Dirty water and air come up a pipe at the rear corner of a floor scrubber and must turn level into the tank.
Datum: where the two pipe axes cross, x toward the tank, z up.
- Upright pipe: 40 outside, 34 bore, its upper end at z −28.
- Level pipe: the same section, its end at x 22, running on toward the tank.
- Mounting face: vertical, at x 38, with pilots for two 3.5 mm screws at y ±33, z 0. The level pipe passes through it.
- Suction up to 15 kPa; grit and lint in the flow.
- It is in plain view, and the pipes stay in it for good.
- 200 needed yearly.

Lint catches in tight corners, so the turn happens in a round chamber of 51 mm bore. That has 2.25 times the pipe's area, which slows the flow where it changes direction. The closed end is rounded inside as well.

Both pipes glue into sockets of 40.2 mm, 16 mm deep. Each stops on a shoulder with the pipe's own 34 mm bore, so no pipe edge stands in the flow.

A hollow chamber wider than its openings can't come off a plain mould core. Sintered PA12 makes it in one piece, with walls of 2.5 mm at the chamber and 2.9 mm at the lower socket. A 78 mm flange, 3 mm thick, meets the mounting face, and the 56 mm body leaves the screw heads free beside it. Outside are a bead, a rib and a small lug.

CAD program (FreeCAD, mm):

```python
"""Suction elbow."""

import FreeCAD as App
import Part
from FreeCAD import Vector

SKIN = 3
ELBOW_Z, ELBOW_FACE, ELBOW_PITCH = 512, 38, 66
PIPE_D = 40
PIPE_WALL = 3
PIPE_HIGH = 484
INLET_PIPE = (22, 181)
SIDES = (-1, 1)
UP = (0, 0, 1)
DOWN = (0, 0, -1)
LEFT = (1, 0, 0)
RIGHT = (-1, 0, 0)


def block(x0, x1, y0, y1, z0, z1):
    return Part.makeBox(abs(x1 - x0), abs(y1 - y0), abs(z1 - z0), Vector(min(x0, x1), min(y0, y1), min(z0, z1)))


def rod(at, way, d, length):
    return Part.makeCylinder(d / 2, length, Vector(*at), Vector(*way))


def rounded(shape, x, radius):
    """A rod along x with its rim at x filleted."""
    return shape.makeFillet(radius, [e for e in shape.Edges if abs(e.CenterOfMass.x - x) < 0.01])


def lugs(at, pitch):
    return [(at[0] + side * pitch / 2, at[1]) for side in SIDES]


bore, flange, socket = PIPE_D - 2 * PIPE_WALL, ELBOW_FACE - SKIN, INLET_PIPE[0]

elbow = rounded(rod((-27, 0, 0), LEFT, 56, flange + 27), -27, 12)
elbow = elbow.fuse(rounded(rod((flange, 0, 0), LEFT, 78, SKIN), flange, 1))
elbow = elbow.fuse(rod((0, 0, -44), UP, 46, 44))
# bead, rib and lug
elbow = elbow.fuse(rod((12, 0, 0), LEFT, 58, 3))
elbow = elbow.fuse(block(-28, -20, -1.25, 1.25, -44, 0))
elbow = elbow.fuse(block(-34, -20, -5, 5, -21, -18))
elbow = elbow.removeSplitter()

# chamber, throat and pipe socket
chamber = rod((-24.5, 0, 0), LEFT, 51, socket - 2 + 24.5)
chamber = rounded(chamber, -24.5, 9.5)
chamber = rounded(chamber, socket - 2, 6)
elbow = elbow.cut(chamber)
elbow = elbow.cut(rod((socket - 2, 0, 0), LEFT, bore, 2))
elbow = elbow.cut(rod((socket, 0, 0), LEFT, PIPE_D + 0.2, ELBOW_FACE - socket))

elbow = elbow.cut(rod((0, 0, 0), DOWN, bore, 44))
elbow = elbow.cut(rod((0, 0, PIPE_HIGH - ELBOW_Z), DOWN, PIPE_D + 0.2, 30))
for y, z in lugs((0, 0), ELBOW_PITCH):
    elbow = elbow.cut(rod((ELBOW_FACE, y, z), RIGHT, 4, SKIN))

result = elbow.removeSplitter()
Part.show(result)
```
